An oiled felt wheel, 42 mm across its teeth, hangs under a moving table and runs along a rack in a spray booth. It needs a shield that keeps overspray off, catches drips and leaves the rack's side open. From the wheel's axis and the table's underside, the wheel hangs 29 to 51 mm down and its end screw reaches 56 mm. The rack's teeth begin 17 mm to the right, and the ledge below them 15 mm. A 4 mm oil line comes from the left, 18 mm down, to a fitting that reaches 25 mm out. The table has two M5 threads 45 mm to the left, 30 mm apart. Two flat end sheets, made separately, will be welded in. Sixty are needed a year.

The wheel must be closed on the left and below, and open toward the rack. A Z does that in one sheet: a foot under the table, a wall, and a tray. I laser cut and fold it from 1.9 mm DC01, 52 mm long, so that with the end sheets inside it the wheel still has 3 mm at each end.

The wall stands 29 mm left of the axis, clear of the oil fitting. The tray lies 60 mm down, nearly 4 mm below the end screw. It reaches 39 mm from the wall and stops about 5 mm short of the ledge. A flat tray would catch drips but couldn't hold them: oil would run off its free edge into that gap. So a strip of the same sheet, 5 mm high, is welded upright all along that edge between the end sheets; the strip's top lies 55 mm down, 4 mm below the wheel.

The foot points away from the wheel, so both M5 screws can be reached from below with the guard in place. A 12 mm hole in the wall, 18 mm down, takes a grommet for the oil line. The guard is powder coated once the end sheets are in, with a 10 mm spot masked under each screw head. Bare metal there earths the guard to the table through its screws; coated all over, it could gather charge and spark in the booth's vapours.

The model, in build123d:

```python
"""Felt guard. x = 0 is the wall's inner face, 29 left of the wheel's axis; z = 0 is the table's underside."""

from build123d import *

CLEAR = {4: 4.5, 5: 5.5, 6: 6.6, 8: 9, 10: 11, 12: 14, 16: 17.5}  # clearance holes
THIN = 1.9
AXLE_PORT_Z = -18
SHIELD_W = 39
SHIELD_L = 52
SHIELD_H = 60
SHIELD_FOOT = 26
SHIELD_LIP = 5  # height of the strip that keeps oil in the tray
SHIELD_WAY_D = 12
SHIELD_HOLES = [(-16, -15), (-16, 15)]


def folded(line, t):
    """The section of a folded sheet: the metal lies to the left of the line."""
    skin = [Vector(p) for p in line]
    ways = [(b - a).normalized() for a, b in zip(skin, skin[1:])]
    left = [Vector(-w.Y, w.X) for w in ways]
    other = [p + (a + b) * (t / (1 + a.dot(b))) for p, a, b in zip(skin, left[:1] + left, left + left[-1:])]
    with BuildSketch() as section:
        Polygon(*skin, *other[::-1], align=None)
        for k in range(1, len(skin) - 1):
            radii = (2 * t, t) if ways[k - 1].cross(ways[k]).Z > 0 else (t, 2 * t)
            for corner, radius in zip((skin[k], other[k]), radii):
                fillet(section.vertices().sort_by_distance(corner)[0], radius)
    return section.sketch


with BuildPart() as guard:
    with BuildSketch(Plane.XZ):
        add(folded([(SHIELD_W, -SHIELD_H), (0, -SHIELD_H), (0, 0), (-SHIELD_FOOT, 0)], THIN))
    extrude(amount=SHIELD_L / 2, both=True)
    with Locations((SHIELD_W, 0, -SHIELD_H)):  # the strip, welded on between the end sheets
        Box(THIN, SHIELD_L - 2 * THIN, SHIELD_LIP, align=(Align.MAX, Align.CENTER, Align.MIN))
    with Locations(*SHIELD_HOLES):
        Hole(CLEAR[5] / 2)
    with Locations(Plane.YZ):
        with Locations((0, AXLE_PORT_Z)):
            Hole(SHIELD_WAY_D / 2)

result = guard.part
```
